- Job: left end housing of a twin-cylinder vacuum pump. It holds one end of the motor and one upright cylinder, and stands on two mounts.
- Datum: shaft axis at mid-motor; x runs outboard.
- Stator: 95 mm across, ends at x = 32.5. End turns reach x = 50, with a 4.6 mm lead bundle on them.
- Bearing: 35 x 11 mm from x = 50.5, plus a 1.7 mm wave washer behind it.
- Cylinder at x = 73.5: sleeve 68 mm across, 26.5 long, top 84.5 above the shaft. Four M5 head screws on 66 x 66.
- Crank sweeps a radius of 38.5; a fan of radius 43.5 runs from x = 93 to 111 and blows inward. An M6 set screw at x = 87 holds the crank on the shaft; its key comes in from the side, at shaft height.
- Mounts: M5, 83 apart at x = 73.5, 51 below the shaft.
- Four M4 bolts to the opposite housing, at 44.7 to each side, 33 up and down.
- Also takes a 12 x 10.8 cord bushing, an earth screw and a capacitor clip. A 2 mm pin locates the valve plate on the cylinder's deck, 33 inboard of the cylinder's axis and 26.8 toward the cord's side; it reaches 2.25 into the deck. A fan guard snaps on at x = 117.
- Load: 270 N along the cylinder, 1,400 times a minute.
- 20,000 a year.

One piece must line up stator, bearing and cylinder, so I die-cast it in A380 with slides and machine the seats afterwards. Stator spigot and bearing seat are bored in one holding, which keeps the air gap even.

The spigot overlaps the stator by 3 mm. Five spokes, 5.5 mm wide, carry the bearing hub and leave gaps for air. The tower is 74 to 75 mm inside, so air passes about 3 mm deep round the sleeve; only four ribs touch it, bored to centre it and stepped to carry it. Slots in tower and barrel let the air out.

At the cord entry a 1.8 mm baffle closes the web, so no lead can reach the crank. The spokes there are notched to x = 57, which leaves 2.4 mm over the lead bundle. The feet are hollow underneath to keep the wall even. The earth pad is faced after casting and stays unpainted.

The model, in CadQuery:

```python
"""Left crankcase."""

import math
import cadquery as cq

AXIS_Z, CYL_X = 51, 73.5
STOCK, DRAFT = 0.5, 1.5  # on the die castings
BARREL_R, RIM_R, RIM_X, RIM_L, BARREL_END = 49.5, 49, 29.5, 3.5, 117
ROOM_R, ROOM_MOUTH_R, ROOM_RIM_R = 45.5, 46.8, 46.4
TOWER_R, TOWER_IN_R, SPINE_W, SPINE_R = 40.5, 37.5, 5, 42
DECK, FLANGE_T, FLANGE_BEVEL, FLANGE_R, FLANGE_SWEEP = 84.5, 5.3, 3, 42.5, 180
SCREW_XY, EAR_R = 33, 6
SHELF, SHELF_R, SHELF_W = 58, 31, 4  # four ribs carry the sleeve
WEB_X, WEB_T, SPOKE_W, SPOKES = 58.5, 7, 5.5, (30, 150, 210, 270, 330)
HUB_R, HUB_X, HUB_FLOOR, HUB_END, HUB_LIP_D = 22, 49.5, 61, 65.3, 27
BAFFLE_X, BAFFLE_T, BAFFLE_SPOKES = 63.8, 1.8, (150, 210, 270)  # the wall between the leads and the left rod
DUCT_X, DUCT_R, DUCT_RAMP = 57, (26.5, 40), 3  # the floor of the leads' way over those spokes, 7 from the end turns
LEAD_IN = 0.5  # chamfer at the mouths of close fits
TIE_Y = 44.7
TIE_Z = 33
LUG_R = 5.3
LUG_X = 34.5
LUG_END = 42
FOOT_Y, FOOT_HOLE, FOOT_W, FOOT_T, FOOT_END = 41.5, 6, 20, 8.5, 52
CATCH_X, CATCH_L, CATCH_W, CATCH_H = 110.8, 5.7, 5.4, 0.9
BARREL_VENTS = [(40, 0, 42, 6.5), (50, 20.5, 29, 7), (50, -22.5, 34, 7), (67.3, 19.5, 21, 5)]  # x, z, length, width
TOWER_VENTS = [(-13.3, 51, 19.5, 6.5), (0, 49, 22, 6.5), (13.3, 51, 19.5, 6.5)]
CROSS_VENT_Z, CROSS_VENT_L, CROSS_VENT_W = 70.5, 36, 6.5
KEY_X, SIDE_HOLE, LOW_HOLE_Z = 87, 9.5, -30
CORD_X = 57
CORD_HOLE = 12
CORD_FLATS = 10.8
CORD_SEAT = 47.4
EARTH_X, EARTH_SEAT, CLIP_X, CLIP_Z, CLIP_SEAT, CLIP_TAP_L = 74.5, 53, 66, 37.5, 46, 13  # bosses at the back for earth and capacitor
STATOR_D, STACK_L = 95, 65
MAIN_BEARING, MAIN_X = (15, 35, 11, 21.4), 50.5  # 6202: bore, outside, width, inner ring
WAVE_H = 1.7
SLIP = 0.03
SLEEVE_D = 68
PIN_AT = (33, 26.8)
PIN_HOLE = 2.5
PIN_DEPTH = 2.8
HEAD_SCREWS = [(x, y) for x in (-SCREW_XY, SCREW_XY) for y in (-SCREW_XY, SCREW_XY)]


def slope(length, angle=DRAFT):
    return length * math.tan(math.radians(angle))


def turned(points, axis="Z"):
    """A solid of revolution: points are (r, z) about Z, or (x, r) about X."""
    end = (1, 0, 0) if axis == "X" else (0, 1, 0)
    return cq.Workplane("XZ").polyline(points).close().revolve(360, (0, 0, 0), end)


def sector(x, length, inner, outer, first, last, margin=0, draft=0):
    """The part of a ring from the first angle to the last, with its sides set in by the margin."""
    sections = []
    for along in (0, length):
        inset = slope(along, draft)

        def at(radius, angle, way=0):
            turn = math.radians(angle) + way * math.asin((margin + inset) / radius)
            return radius * math.cos(turn), radius * math.sin(turn)

        low, high, middle = inner + inset, outer - inset, (first + last) / 2
        sections.append(
            cq.Workplane("YZ", origin=(x + along, 0, 0))
            .moveTo(*at(low, first, 1))
            .lineTo(*at(high, first, 1))
            .threePointArc(at(high, middle), at(high, last, -1))
            .lineTo(*at(low, last, -1))
            .threePointArc(at(low, middle), at(low, first, 1))
            .close()
            .val()
        )
    return cq.Workplane(obj=cq.Solid.makeLoft(sections, True))


def pocket(place, length, width, radius, depth, draft=DRAFT):
    """A rounded rectangle that narrows with its depth."""
    inset = slope(abs(depth), draft)
    mouth = cq.Sketch().rect(length, width).vertices().fillet(radius)
    floor = cq.Sketch().rect(length - 2 * inset, width - 2 * inset).vertices().fillet(radius - inset)
    return place.placeSketch(mouth, floor.moved(cq.Location(cq.Vector(0, 0, depth)))).loft(ruled=True)


def side_wall(side, x, z):
    """A sketch plane outside the crankcase, on its +y or -y side, whose axes are x and z."""
    return cq.Workplane("XZ", origin=(x, side * (BARREL_R + 1), z))


def barrel_rooms():
    """The motor's room and the crank's room, which meet in the bearing web."""
    return turned([(RIM_X - STOCK, 0), (RIM_X - STOCK, ROOM_RIM_R), (WEB_X, ROOM_R), (BARREL_END, ROOM_MOUTH_R), (BARREL_END, 0)], "X")


def tower_section(z, inset):
    """The outline of the tower's room between its four ribs, set in by the draft."""
    half, tip, corner = (SHELF_W - 1) / 2, SHELF_R + 1, 2.2
    across = half + corner
    along = math.sqrt((TOWER_IN_R - corner) ** 2 - across**2)
    scale = (TOWER_IN_R - inset) / (TOWER_IN_R - corner)

    def at(x, y, angle):
        c, s = math.cos(math.radians(angle)), math.sin(math.radians(angle))
        return x * c - y * s, x * s + y * c

    outline = cq.Workplane("XY", origin=(CYL_X, 0, z)).moveTo(*at(tip - inset, 1 - half, 45))
    for angle in (45, 135, 225, 315):
        outline = (
            outline.lineTo(*at(tip - inset, half - 1, angle))
            .tangentArcPoint(at(tip + 1, half + inset, angle), relative=False)
            .lineTo(*at(along, half + inset, angle))
            .tangentArcPoint(at(along * scale, across * scale, angle), relative=False)
            .tangentArcPoint(at(along * scale, -across * scale, angle + 90), relative=False)
            .tangentArcPoint(at(along, -half - inset, angle + 90), relative=False)
            .lineTo(*at(tip + 1, -half - inset, angle + 90))
            .tangentArcPoint(at(tip - inset, 1 - half, angle + 90), relative=False)
        )
    return outline.close().val()


def tower_room():
    top, depth = DECK + STOCK, DECK - 20
    sections = [tower_section(top - depth, slope(depth, 1.2)), tower_section(top, 0)]
    return cq.Workplane(obj=cq.Solid.makeLoft(sections, True))


def rim_step():
    """The barrel steps down toward the stator, except under the tower."""
    step = turned([(0, RIM_R), (RIM_X + RIM_L, RIM_R), (RIM_X + RIM_L + 1, BARREL_R + 0.5), (0, BARREL_R + 0.5)], "X")
    return step.cut(cq.Workplane("XY", origin=(CYL_X, 0, 0)).circle(TOWER_R + 1.6).extrude(DECK))


def deck_flange():
    low = DECK - FLANGE_T - FLANGE_BEVEL
    middle = FLANGE_SWEEP - FLANGE_R
    c = (math.sqrt(2 * FLANGE_SWEEP**2 - middle**2) - middle) / 2
    flange = (
        cq.Workplane("XY", origin=(0, 0, DECK + STOCK))
        .moveTo(-c, -c)  # its sides bulge
        .threePointArc((0, -FLANGE_R), (c, -c))
        .threePointArc((FLANGE_R, 0), (c, c))
        .threePointArc((0, FLANGE_R), (-c, c))
        .threePointArc((-FLANGE_R, 0), (-c, -c))
        .close()
        .extrude(low - DECK - STOCK)
        .edges("|Z")
        .fillet(EAR_R)
        .faces("<Z")
        .edges()
        .chamfer(FLANGE_BEVEL)
    )
    under = turned([(TOWER_R - 1, low), (2 * TOWER_R, low), (2 * TOWER_R, low + slope(TOWER_R, 4))])
    return flange.cut(under).translate((CYL_X, 0, 0))


def tie_lugs():
    high, low = (20, TIE_Z + LUG_R + 1.5), (TIE_Y + 1, 19)

    def touch(point, way):
        """The angle at which a line from the point touches the round of the lug."""
        y, z = point[0] - TIE_Y, point[1] - TIE_Z
        return math.atan2(z, y) + way * math.acos(LUG_R / math.hypot(y, z))

    first, last = touch(low, 1), touch(high, -1)
    start, middle, end = [
        (TIE_Y + LUG_R * math.cos(a), TIE_Z + LUG_R * math.sin(a)) for a in (first, (first + last) / 2, last)
    ]
    lug = (
        cq.Workplane("YZ", origin=(LUG_X - 1, 0, 0))
        .moveTo(*high)
        .lineTo(20, 20)
        .lineTo(*low)
        .lineTo(*start)
        .threePointArc(middle, end)
        .close()
        .extrude(LUG_END - LUG_X + 2)
    )
    near, far = 18, TIE_Y + LUG_R + 1
    faces = (
        cq.Workplane("XY")
        .polyline([
            (LUG_X + slope(near - TIE_Y), near),
            (LUG_END - slope(near - TIE_Y, 0.6), near),  # little draft under the bolt's head
            (LUG_END - slope(far - TIE_Y, 0.6), far),
            (LUG_X + slope(far - TIE_Y), far),
        ])
        .close()
        .extrude(2 * TIE_Z)
    )
    return lug.intersect(faces).mirror("XY", union=True).mirror("XZ", union=True)


def bearing_web():
    web = turned([(HUB_X, 0), (HUB_X, HUB_R - 0.5), (WEB_X, HUB_R), (HUB_END, HUB_R - 0.5), (HUB_END, 0)], "X")
    length = ROOM_R + 1.5
    spoke = cq.Workplane("YZ", origin=(WEB_X, length / 2, 0)).rect(length, SPOKE_W).extrude(WEB_T / 2, both=True, taper=4)
    for angle in SPOKES:
        web = web.union(spoke.rotate((0, 0, 0), (1, 0, 0), angle))
    seat = MAIN_BEARING[1] / 2 - 0.3
    return web.cut(turned([(HUB_X, 0), (HUB_X, seat), (HUB_FLOOR, seat - 0.5), (HUB_FLOOR, HUB_LIP_D / 2), (HUB_END, HUB_LIP_D / 2 + 0.2), (HUB_END, 0)], "X"))


def baffle():
    """Shuts the web behind the cord entry, so that no lead can reach the rod."""
    first, middle, last = BAFFLE_SPOKES
    wall = sector(WEB_X, BAFFLE_X + BAFFLE_T - WEB_X, HUB_R - 2, ROOM_R + 0.6, first - 3, last + 3, draft=2)
    for start, end in ((first, middle), (middle, last)):  # the openings between three spokes, as far as the baffle
        wall = wall.cut(sector(WEB_X, BAFFLE_X - WEB_X, HUB_R, ROOM_R, start, end, SPOKE_W / 2, 2))
    return wall


def lead_duct():
    """Notches the spokes that the baffle backs, so that the case closes over the laced leads without touching them."""
    (first, _, last), (inner, outer) = BAFFLE_SPOKES, DUCT_R
    ring = turned([(DUCT_X - DUCT_RAMP, inner - DUCT_RAMP), (DUCT_X - DUCT_RAMP, outer + DUCT_RAMP), (DUCT_X, outer), (DUCT_X, inner)], "X")
    return ring.faces(">X").edges().fillet(2).intersect(sector(0, WEB_X, HUB_R, ROOM_R, first - 15, last + 15))


def foot_pockets():
    """Hollows under the feet keep the wall even."""
    barrel = cq.Workplane("YZ").circle(BARREL_R - 0.3).extrude(2 * BARREL_END)
    hollow = pocket(cq.Workplane("XY", origin=(CYL_X, 24, -AXIS_Z - STOCK)), FOOT_W - 6, 23, 3, FOOT_T - 2.5, 4)
    return hollow.cut(barrel).mirror("XZ", union=True)


def feet():
    top = FOOT_T - AXIS_Z
    foot = (
        cq.Workplane("XZ", origin=(CYL_X, 0, -AXIS_Z + FOOT_T / 2))
        .rect(FOOT_W + 1.5, FOOT_T + 3)
        .extrude(FOOT_END, taper=1)
        .faces("<Y")
        .edges("|Z")
        .fillet(7)
    )
    for x in (CYL_X - FOOT_W / 2, CYL_X + FOOT_W / 2 - 2):  # gussets
        foot = foot.union(
            cq.Workplane("YZ", origin=(x, 0, 0)).polyline([(-39, top), (-34, top + 9), (-24, top)]).close().extrude(2)
        )
    blend = (  # the blend between them
        cq.Workplane("YZ", origin=(CYL_X, 0, 0))
        .polyline([(-33, top), (-31, top + 5), (-24, top)])
        .close()
        .extrude(FOOT_W / 2 - 1, both=True)
    )
    catch = (  # the catch for the guard's tab, with its lead-in
        cq.Workplane("XY", origin=(0, 0, -CATCH_W / 2))
        .polyline([
            (CATCH_X, 1 - BARREL_R),
            (CATCH_X, -BARREL_R - CATCH_H),
            (CATCH_X + 2, -BARREL_R - CATCH_H),
            (CATCH_X + CATCH_L, -BARREL_R - 0.05),
            (CATCH_X + CATCH_L, 1 - BARREL_R),
        ])
        .close()
        .extrude(CATCH_W)
    )
    return foot.union(blend).union(catch).mirror("XZ", union=True)


def side_openings(side):
    """The vents and holes in the wall on the +y or -y side; the upright vents of the tower are on +y."""
    depth = side * 29
    inset = slope(abs(depth))
    slots = [(x, z, length, width, 90) for x, z, length, width in BARREL_VENTS]
    slots.append((CYL_X, CROSS_VENT_Z, CROSS_VENT_L, CROSS_VENT_W, 0))
    if side > 0:
        slots += [(CYL_X + x, z, length, width, 90) for x, z, length, width in TOWER_VENTS]
    openings = side_wall(side, CYL_X, LOW_HOLE_Z).circle(SIDE_HOLE / 2 + 0.3).extrude(depth, taper=DRAFT)
    # for the key of the set screw
    openings = openings.union(side_wall(side, KEY_X, 0).circle(SIDE_HOLE / 2).extrude(depth, taper=DRAFT))
    for x, z, length, width, angle in slots:
        openings = openings.union(
            side_wall(side, x, z)
            .slot2D(length + 0.5, width + 0.5, angle)
            .workplane(offset=depth)
            .slot2D(length + 0.5 - 2 * inset, width + 0.5 - 2 * inset, angle)
            .loft(ruled=True)
        )
    if side < 0:
        openings = openings.union(pocket(side_wall(side, CYL_X, CROSS_VENT_Z - 3), 15, 11, 2.5, depth))
    return openings


def crankcase_casting():
    case = (
        cq.Workplane("YZ", origin=(RIM_X - STOCK, 0, 0))
        .circle(BARREL_R)
        .extrude(BARREL_END - RIM_X + STOCK)
        .union(cq.Workplane("XY", origin=(CYL_X, 0, 0)).circle(TOWER_R).extrude(DECK - 1))
        .edges("%BSPLINE")
        .fillet(1.5)
        .cut(rim_step())
    )
    spine = (  # a spine at each end of the tower
        cq.Workplane("XY", origin=(CYL_X, 0, ROOM_R))
        .rect(2 * SPINE_R, SPINE_W)
        .extrude(DECK - ROOM_R - 1)
        .edges("|Z")
        .fillet(1)
    )
    case = case.union(spine).union(deck_flange()).union(tie_lugs()).union(feet())
    # boss for the capacitor's clip
    case = case.union(cq.Workplane("XZ", origin=(CLIP_X, -CLIP_SEAT, CLIP_Z)).circle(6).extrude(-12, taper=-2))
    # and for the earth screw
    case = case.union(cq.Workplane("XZ", origin=(EARTH_X, -EARTH_SEAT - STOCK, 0)).circle(5).extrude(-6, taper=-3))
    for side in (1, -1):
        case = case.cut(side_openings(side))
    case = case.cut(barrel_rooms()).cut(tower_room()).cut(foot_pockets())
    case = case.union(bearing_web()).union(baffle()).cut(lead_duct())
    # cord entry with two flats, in a flat seat
    entry = (
        side_wall(-1, CORD_X, 0)
        .circle(CORD_HOLE / 2)
        .extrude(-8)
        .intersect(cq.Workplane("XY", origin=(CORD_X, -BARREL_R, 0)).box(CORD_HOLE + 1, 20, CORD_FLATS))
    )
    seat = side_wall(-1, CORD_X, 0).circle(8).extrude(CORD_SEAT - BARREL_R - 1, taper=5)
    return case.cut(entry).cut(seat)


# rim, deck and soles are faced
case = crankcase_casting().intersect(
    cq.Workplane("XY", origin=(RIM_X, 0, -AXIS_Z)).box(BARREL_END, 3 * BARREL_R, AXIS_Z + DECK, centered=(False, True, False))
)

# the bearing's seat is bored deeper, for the wave washer
for x, r, end in (
    (RIM_X, STATOR_D / 2 + SLIP / 2, STACK_L / 2),
    (HUB_X, MAIN_BEARING[1] / 2, MAIN_X + MAIN_BEARING[2] + WAVE_H),
):
    case = case.cut(turned([(x, 0), (x, r + LEAD_IN), (x + LEAD_IN, r), (end, r), (end, 0)], "X"))

case = (
    case.copyWorkplane(cq.Workplane("YZ", origin=(LUG_END + 1, 0, 0)))
    .pushPoints([(TIE_Y, TIE_Z), (TIE_Y, -TIE_Z)])
    .hole(4.5, LUG_END - LUG_X + 2)
    .pushPoints([(-TIE_Y, TIE_Z), (-TIE_Y, -TIE_Z)])
    .hole(4, LUG_END - LUG_X + 2)  # M4
)

case = (
    case.copyWorkplane(cq.Workplane("XY", origin=(CYL_X, 0, DECK)))
    .pushPoints([(0, 0)])
    .hole(SLEEVE_D + 0.1, DECK - SHELF)
    .pushPoints(HEAD_SCREWS)
    .hole(5, FLANGE_T + FLANGE_BEVEL + 1)  # M5
    .pushPoints([(-PIN_AT[0], -PIN_AT[1])])
    .hole(PIN_HOLE, PIN_DEPTH)
)

case = case.cut(
    cq.Workplane("XY", origin=(CYL_X, 0, -AXIS_Z))
    .pushPoints([(0, -FOOT_Y), (0, FOOT_Y)])
    .circle(FOOT_HOLE / 2)
    .extrude(FOOT_T + 2)
)

case = (
    case.cut(cq.Workplane("XZ", origin=(EARTH_X, -EARTH_SEAT, 0)).circle(6).extrude(1))  # faced, and kept free of paint
    .copyWorkplane(cq.Workplane("XZ", origin=(EARTH_X, -EARTH_SEAT, 0)))
    .pushPoints([(0, 0)])
    .hole(4, EARTH_SEAT - ROOM_R + 1)  # M4
    .copyWorkplane(cq.Workplane("XZ", origin=(CLIP_X, -CLIP_SEAT, CLIP_Z)))
    .pushPoints([(0, 0)])
    .hole(5, CLIP_TAP_L)  # M5
)

result = case
```
